- A sheet of the rotor core that carries the magnets of a ten-pole motor; the core is 36 mm long and sees nearly steady flux.
- Magnets: ten, each 6.8 mm wide with a flat base 12 mm from the axis. They are glued and must sit evenly spaced.
- Shaft: ground to 16.02 mm, with a flat 7.55 mm from its axis and a cone that leads onto the seat. The core is pressed on and must carry 3.7 Nm to it.
- Punched bores of this size scatter by up to 0.07 mm, and the core may not be ground inside.
- Speed up to 9,000 rpm.
- Needed: 1.44 million a year.

Steady flux makes few eddy currents, so M400-50A in 0.5 mm is thin enough, and 72 sheets fill the length. They come from a progressive die.

The outline is a decagon with flats 12 mm from the axis. A rib with a 0.45 mm radius at each corner leaves 6.9 mm between neighbours, so the magnets space themselves while the glue sets.

The bore has to grip in spite of its scatter. A full round press fit would stretch the whole ring at the tight limit. Here six lands, each about 1.2 mm wide, stand between shallow lobes of 16.2 mm. They measure 15.92 mm across, 0.1 mm under the shaft, and yield as it goes in. If the bore comes out 0.07 mm large, 0.03 mm of grip remains.

A flat in the bore, 0.02 mm clear of the shaft's, aligns the sheets and catches the torque if the grip should slip.

The part in build123d (millimetres):

```python
"""Rotor lamination."""

import math
from build123d import *

CORE_SEAT_D = 16
SEAT_OVERSIZE = 0.02
CORE_FIT = 0.1
DRIVE_FLAT, FLAT_PLAY = 7.55, 0.02  # the flat that clocks the rotor sheets and backs up their press fit
CORE_SHEET_T = 0.5
POLES = 10
CORE_FLAT = 12
CORE_RIB = 0.9
CORE_BORE = CORE_SEAT_D + SEAT_OVERSIZE - CORE_FIT
LANDS, LAND_ANGLE, LOBE_D, LOBE_W = 6, 12, 16.2, 0.5  # the bore grips on narrow lands between shallow lobes


def rotor_sheet():
    """A decagon with a rib at each corner, which places the magnets, round a bore with a flat.

    The lands in the bore yield as the shaft goes in, and so take up the scatter of punching without stretching the ring.
    """
    corner = CORE_FLAT / math.cos(math.pi / POLES)
    with BuildSketch() as sheet:
        RegularPolygon(corner, POLES)
        with PolarLocations(corner, POLES):
            Circle(CORE_RIB / 2)
        with BuildSketch(mode=Mode.SUBTRACT):
            Circle(CORE_BORE / 2)
            with PolarLocations(0, LANDS):
                SlotArc(Edge.make_circle((LOBE_D - LOBE_W) / 2, start_angle=LAND_ANGLE / 2, end_angle=360 / LANDS - LAND_ANGLE / 2), LOBE_W)
            with Locations((0, DRIVE_FLAT + FLAT_PLAY)):
                Rectangle(CORE_SEAT_D, CORE_SEAT_D, align=(Align.CENTER, Align.MIN), mode=Mode.SUBTRACT)
    return sheet.sketch


with BuildPart() as lamination:
    extrude(rotor_sheet(), CORE_SHEET_T)

result = lamination.part
```
